This arm carries a drill past a grinding wheel, in grit; x runs along the drill toward the wheel, y across and z up, from a datum on the drill's centre plane. It swings on a 6 mm pin whose axis passes through (7, 0.5, −53.3) and rises at 51° toward the wheel, with room for a hub from 25 to 37.2 mm along it; drills of 5 to 13 mm lie with axes at z −1.5 to 4.2 and points at x 52 to 55, while a carriage with a 5.9 mm tongue slides at y 23.5 from x −124 to −21, its keeper 13.3 mm below z 0. An M6 feed screw at y 0, z −7 threads into the arm near x −138 and may take 50 N downwards at x −248; a 28 mm collar with flats 19.5 mm apart is preset at y 41.5, and 4,000 are needed yearly.

Cradle, slide and feed thread must stay parallel, so they share one aluminium A380 die casting. Both V grooves, the slot and the collar's window are milled in one set-up.

The cradle is a 90° V, 5 mm deep, which ends at x 43 and so supports the drill 9 to 12 mm behind its point. The slot is 6 mm wide, 0.1 mm more than the tongue, and the rail is 13 mm deep, which leaves the keeper 0.3 mm. The window is 19.7 mm wide, to hold the collar upright by its flats.

The 50 N on the screw bends the rail where it joins the leg. The rear wall of that bridge is therefore 5 mm thick; the deck above it is 3 mm. The feed thread spans 14.3 mm to steady the screw; the pocket under the cross bar interrupts it, which leaves 4.8 and 4.1 mm of thread in two walls, 8.9 mm in all.

The hub fills the 12.2 mm along the pin and is reamed to 6 mm. Pockets from below keep the casting even, and a blind well in the V catches grit, which must be brushed out.

CAD program (FreeCAD, mm):

```python
"""Arm."""

import math

import FreeCAD as App
import Part
from FreeCAD import Vector

PITCH = {2: 0.4, 3: 0.5, 4: 0.7, 5: 0.8, 6: 1}
CLEAR = {3: 3.4, 4: 4.5, 5: 5.5, 6: 6.6}  # holes for screws
STOCK = 0.4  # on the machined faces of castings
EASE = 0.8  # inside corners of castings and mouldings
DRAFT = 0.5
X, Y, Z = Vector(1, 0, 0), Vector(0, 1, 0), Vector(0, 0, 1)
HALF_POINT, SLOPE_FOOT = 59, 23
FRAME = App.Placement(Vector(0, 0, SLOPE_FOOT), App.Rotation(Y, -HALF_POINT))
PIN_D, PIN_GROUND, PIN_U, PIN_W, PIN_DIP = 6, 5.98, 75.5, 5.7, 8
BED = FRAME * App.Placement(Vector(PIN_U, 0, PIN_W), App.Rotation(Y, PIN_DIP))
HUB_P = (25, 37.2)
HUB_R = 5.8
HUB_ROOM = 6.6
LUG_P = (39.5, 49.3)
OFFSET = -0.5  # the drill lies beside the pivot, which slants the chisel edge
ARM = (27, OFFSET, 144)
ARM_BED = App.Placement(Vector(-ARM[0], -ARM[1], -ARM[2]), App.Rotation()) * BED
BED_X = ARM_BED.Rotation.multVec(X)
HUB_SCREW = (
    ARM_BED
    * App.Placement(Vector(sum(HUB_P) / 2, 0, 0), App.Rotation(X, -82))
    * App.Placement(Vector(0, 0, PIN_GROUND / 2 + 5), App.Rotation())
)
XY, YZ = App.Placement(), App.Placement(Vector(), App.Rotation(Vector(1, 1, 1), 120))
ACROSS = ARM_BED * YZ
DECK, WEB, FEED_Z, HALF, VEE = 13, 3, -7, 7, 5
BAR_X, CRADLE_X, BRIDGE_X, LEG_X = (-144.5, -131), (1.5, 43), (6, 33), 11
BRIDGE_WALL = 5  # the rear wall of the bridge carries the rail into the leg
RAIL_Y, SLOT_Y, SLOT_WIDTH, SLOT_X = (15.5, 31), 23.5, 6, (-129, 5)
WINDOW_X, WINDOW_WIDTH, SETTING_Y, SETTING_END, FAR_Y, FENCE = (-137.5, -52), 19.7, 41.5, 0, 54.5, 2  # the window holds the collar upright for setting
LEDGE_GAP, LEDGE_Z, WINDOW_CORNER = 15, FEED_Z - STOCK, 3  # the collar stands on two ledges, and carries the shank
LEG_Q = 2.5
DRAG_X = -137.8
DRAG_Y = -11
ALL_X, LEG_Y, SKIRT_Y, LUG_X = (BAR_X[0] - 5, CRADLE_X[1] + 5), 9, -5.5, (-2, 1.5)
GUIDE_T = 2
GUIDE_SCREW_Y = 11
GUIDE_SCREW_Z = -8.5
EAR_X, EAR_Y, EAR_Z = CRADLE_X[0] - GUIDE_T, 3, -5  # two ears of the cradle lie on the side rail's end, which can't then turn on its screw
FINGER_SCREW = (50, -8)
STUD_X = 25.5
UPRIGHT_SCREWS = [(1.5, 13.5), (1.5, 25)]


def hole(at, along, d, depth, **more):
    return dict(at=Vector(at), along=Vector(along), d=d, depth=depth, **more)


def tapped(at, along, size, length, through=False):
    reach = length + 2.5 * PITCH[size] * through
    return hole(at, along, round(size - PITCH[size], 2), reach + 2 * PITCH[size], tap=size, tap_depth=reach)


ARM_HOLES = [
    tapped((DRAG_X, DRAG_Y, FEED_Z), (0, 1, 0), 5, 7) | {"depth": -DRAG_Y},
    tapped((BAR_X[0] - 0.8, 0, FEED_Z), (1, 0, 0), 6, 14.3, True),
    tapped((BAR_X[1], GUIDE_SCREW_Y, FEED_Z), (-1, 0, 0), 3, 4, True),
    tapped((CRADLE_X[0], 0, GUIDE_SCREW_Z), (1, 0, 0), 3, 7.5),
    tapped((SETTING_END, *FINGER_SCREW), (-1, 0, 0), 3, 7, True),
    *[hole((STUD_X + x, y, 0), (0, 0, -1), CLEAR[3], WEB + 1) for x, y in UPRIGHT_SCREWS],
    hole(ARM_BED.Base + BED_X * HUB_P[0], BED_X, PIN_D - 0.2, HUB_P[1] - HUB_P[0] + 1, ream=PIN_D),
    tapped(HUB_SCREW.Base, HUB_SCREW.Rotation.multVec(Vector(0, 0, -1)), 4, 5, True),
]


def frustum(points, zs, angle):
    """A polygon with sharp corners, drafted from the first of zs to the second; the points run anticlockwise."""
    inset = abs(zs[1] - zs[0]) * math.tan(math.radians(angle))
    narrow = []
    for (x0, y0), (x1, y1), (x2, y2) in zip(points[-1:] + points[:-1], points, points[1:] + points[:1]):
        before = Vector(y0 - y1, x1 - x0, 0).normalize()
        after = Vector(y1 - y2, x2 - x1, 0).normalize()
        move = (before + after) * (inset / (1 + before.dot(after)))
        narrow.append((x1 + move.x, y1 + move.y))
    start = [Vector(x, y, zs[0]) for x, y in points]
    end = [Vector(x, y, zs[1]) for x, y in narrow]
    sides = [[start[i - 1], start[i], end[i], end[i - 1]] for i in range(len(points))]
    faces = [Part.Face(Part.makePolygon(ring + ring[:1])) for ring in [start, end, *sides]]
    return Part.Solid(Part.Shell(faces))


def prism(place, points, zs, angle=0):
    """A polygon at the first of zs, extruded to the second; it narrows by the draft angle."""
    if angle:
        solid = frustum(points, zs, angle)
    else:
        ring = [Vector(x, y, zs[0]) for x, y in points]
        solid = Part.Face(Part.makePolygon(ring + ring[:1])).extrude(Vector(0, 0, zs[1] - zs[0]))
    solid.Placement = place * solid.Placement
    return solid


def rounded(solid, along, r):
    """The solid with its straight edges in one direction filleted."""
    edges = [e for e in solid.Edges if e.tangentAt(e.FirstParameter).cross(along).Length < 1e-6]
    return solid.makeFillet(r, edges)


def pad(place, xs, ys, zs, angle=0, r=0):
    """A drafted block; its corners are cones, with the radius r at the first of zs."""
    low, high = min(zs), max(zs)
    height = high - low
    inset = {zs[0]: 0, zs[1]: height * math.tan(math.radians(angle))}
    a, b = inset[low], inset[high]
    block = Part.makeWedge(
        ys[0] + a, low, xs[0] + a, xs[0] + b, ys[0] + b,
        ys[1] - a, high, xs[1] - a, xs[1] - b, ys[1] - b,
    )
    block.Placement = YZ  # a wedge narrows along its own y
    if r:
        reach = 2 * max(r - a, r - b)
        centres = [(xs[1] - r, ys[1] - r), (xs[0] + r, ys[1] - r), (xs[0] + r, ys[0] + r), (xs[1] - r, ys[0] + r)]
        for i, (x, y) in enumerate(centres):
            centre = Vector(x, y, low)
            corner = Part.makeBox(reach, reach, height, centre).rotated(centre, Z, 90 * i)
            cone = Part.makeCone(r - a, r - b, height, centre, Z, 90).rotated(centre, Z, 90 * i)
            block = block.cut(corner).fuse(cone)
        block = block.removeSplitter()
    block.Placement = place * block.Placement
    return block


def coring(xs, ys, zs, angle, r=1.5):
    core = pad(XY, xs, ys, zs, angle, r)
    top = max(core.Faces, key=lambda face: face.CenterOfMass.z)
    return core.makeFillet(EASE, top.Edges)


def vee(y, root, xs, depth=8):
    return prism(YZ, [(y, root), (y + depth, root + depth), (y - depth, root + depth)], xs)


def drill(part, holes):
    for h in holes:
        r, depth, at, along = h["d"] / 2, h["depth"], h["at"], h["along"]
        start = at - along * 0.5
        part = part.cut(Part.makeCylinder(r, depth + 0.5, start, along))
        part = part.cut(Part.makeCone(r, 0, 0.6 * r, at + along * depth, along))
        if size := h.get("tap") or h.get("ream"):
            part = part.cut(Part.makeCylinder(size / 2, h.get("tap_depth", depth) + 0.5, start, along))
    return part


def grit_well():
    well = pad(XY, (13, 30.5), (-3.2, 3.2), (0, -23), 2, 1.5)
    return well.common(pad(ARM_BED, (-100, 100), (-100, 100), (HUB_ROOM + 2.2, 100)))


def leg_window():
    """Room in the leg for the lug of the frame, cored from the far side."""
    place = ARM_BED * App.Placement(Vector(0, OFFSET, 0), App.Rotation(X, 90))
    return pad(place, (HUB_P[1], LUG_P[1]), (-9, HUB_ROOM), (-SKIRT_Y, -RAIL_Y[1] - 1), -2, 1)


def arm_casting():
    outline = [(BAR_X[0], -HALF), (BAR_X[1], -HALF), (BAR_X[1], RAIL_Y[0]), (BRIDGE_X[0], RAIL_Y[0]), (BRIDGE_X[0], HALF),
               (EAR_X, HALF), (EAR_X, -HALF), (CRADLE_X[1], -HALF), (CRADLE_X[1], HALF), (BRIDGE_X[1], HALF),
               (BRIDGE_X[1], RAIL_Y[1]), (SETTING_END, RAIL_Y[1]), (SETTING_END, FAR_Y), (BAR_X[0], FAR_Y)]
    part = prism(XY, [(LEG_X, -HALF), (40, -HALF), (40, HALF), (BRIDGE_X[1], HALF), (BRIDGE_X[1], LEG_Y), (LEG_X, LEG_Y)], (FEED_Z, -35), 1)
    part = part.common(pad(ACROSS, (-20, 20), (LEG_Q, 40), (HUB_P[0], 70)))
    hub = prism(ACROSS, [(0.2 - HUB_R, -HUB_R), (7.7, -HUB_R), (8.2, 10), (-HUB_R - 0.3, 10)], (HUB_P[0], HUB_P[1] + 1))
    part = part.fuse(rounded(hub, BED_X, 5.5)).removeSplitter()
    for z, half in ((FENCE, WINDOW_WIDTH / 2 - 1.5 * STOCK), (-DECK, LEDGE_GAP / 2)):
        part = part.fuse(prism(XY, outline, (FEED_Z, z), 1)).removeSplitter()
        part = part.cut(pad(XY, (WINDOW_X[0] + 1.5 * STOCK, WINDOW_X[1] - 1.5 * STOCK), (SETTING_Y - half, SETTING_Y + half), (FEED_Z, z), -2, 2.5))
        part = part.cut(pad(XY, (SLOT_X[0] + 1.2, SLOT_X[1] - 1.2), (SLOT_Y - 2.4, SLOT_Y + 2.4), (FEED_Z, z), -2, 2))
    part = part.cut(pad(XY, ALL_X, (-10, SETTING_Y), (STOCK, 5)))
    part = part.cut(pad(XY, (0, LEG_X), (-10, HALF + 1), (-DECK, GUIDE_SCREW_Z), 1))
    for z, half in ((-DECK, HALF + 1), (5, EAR_Y)):  # the seat of the side rail, and the gap between the ears
        part = part.cut(pad(XY, (EAR_X - 1, CRADLE_X[0]), (-half, half), (EAR_Z, z), -DRAFT))
    part = part.removeSplitter()
    for boss in (
        Part.makeCylinder(3, LEG_X, Vector(CRADLE_X[0] + 0.05, 0, GUIDE_SCREW_Z), X),
        Part.makeCylinder(5, 1.6, Vector(BAR_X[0] - 0.8, 0, FEED_Z), X),
        Part.makeCylinder(5, 6, Vector(DRAG_X, DRAG_Y, FEED_Z), Y),
        pad(XY, LUG_X, (RAIL_Y[0] + 0.3, RAIL_Y[0] + 3.8), (-DECK, -DECK - 4.5), 2),  # lug under the rail
    ):
        part = part.fuse(boss).removeSplitter()
    # coring under the cross bar, the bridge, the nose and the setting groove, and a grit well in the root of the V
    for core in (
        coring((DRAG_X - 3, DRAG_X + 3), (-4, RAIL_Y[1] - 3), (-DECK, -WEB), 3),
        coring((DRAG_X - 1, SLOT_X[0] - 2), (RAIL_Y[0] + 3, RAIL_Y[1] - 3), (-DECK, -WEB), 3),
        coring((BRIDGE_X[0] + BRIDGE_WALL, BRIDGE_X[1] - 2), (9.5, RAIL_Y[1] - 2), (-DECK, -WEB), 3),
        coring((BRIDGE_X[1] + 2, CRADLE_X[1] - 2.4), (-4.4, 4.4), (-DECK - 1, -8.5), 2),
    ):
        part = part.cut(core)
    # the shallow core under the groove ends inside the two deep ones
    for ys, z, r in (((-10, 9), -VEE - WEB, 0), ((-12, -6), -WEB, 1.5), ((6, 10.5), -WEB, 1.5)):
        part = part.cut(coring((WINDOW_X[1] + WEB, SETTING_END - 7), [SETTING_Y + y for y in ys], (-DECK, z), 3, r))
    part = part.cut(grit_well()).cut(leg_window())
    screw_core = Part.makeCone(0.9, 1.25, LEG_Y + 1)
    screw_core.Placement = ARM_BED * App.Placement(Vector(sum(HUB_P) / 2, -1, 0.8), App.Rotation(X, -90))
    part = part.cut(screw_core)  # cores the hole of the hub screw
    part = part.cut(vee(0, 1.5 * STOCK - VEE, (EAR_X - 1, ALL_X[1])))
    return part.cut(vee(SETTING_Y, 1.5 * STOCK - VEE, ALL_X)).removeSplitter()


def slot():
    r = SLOT_WIDTH / 2
    x0, x1, y0, y1 = SLOT_X[0] + r, SLOT_X[1] - r, SLOT_Y - r, SLOT_Y + r
    outline = [
        Part.LineSegment(Vector(x0, y0, 0), Vector(x1, y0, 0)),
        Part.Arc(Vector(x1, y0, 0), Vector(SLOT_X[1], SLOT_Y, 0), Vector(x1, y1, 0)),
        Part.LineSegment(Vector(x1, y1, 0), Vector(x0, y1, 0)),
        Part.Arc(Vector(x0, y1, 0), Vector(SLOT_X[0], SLOT_Y, 0), Vector(x0, y0, 0)),
    ]
    return Part.Face(Part.Wire([curve.toShape() for curve in outline])).extrude(Vector(0, 0, -DECK))


window = pad(XY, WINDOW_X, (SETTING_Y - WINDOW_WIDTH / 2, SETTING_Y + WINDOW_WIDTH / 2), (LEDGE_Z, 5))
part = (
    arm_casting()
    .cut(pad(XY, ALL_X, (-10, SETTING_Y), (0, 5)))
    .cut(vee(0, -VEE, (EAR_X - 1, ALL_X[1])))
    .cut(vee(SETTING_Y, -VEE, ALL_X))
    .cut(slot())
    .cut(rounded(window, Z, WINDOW_CORNER))
    .removeSplitter()
)

result = drill(part, ARM_HOLES).removeSplitter()
Part.show(result)
```
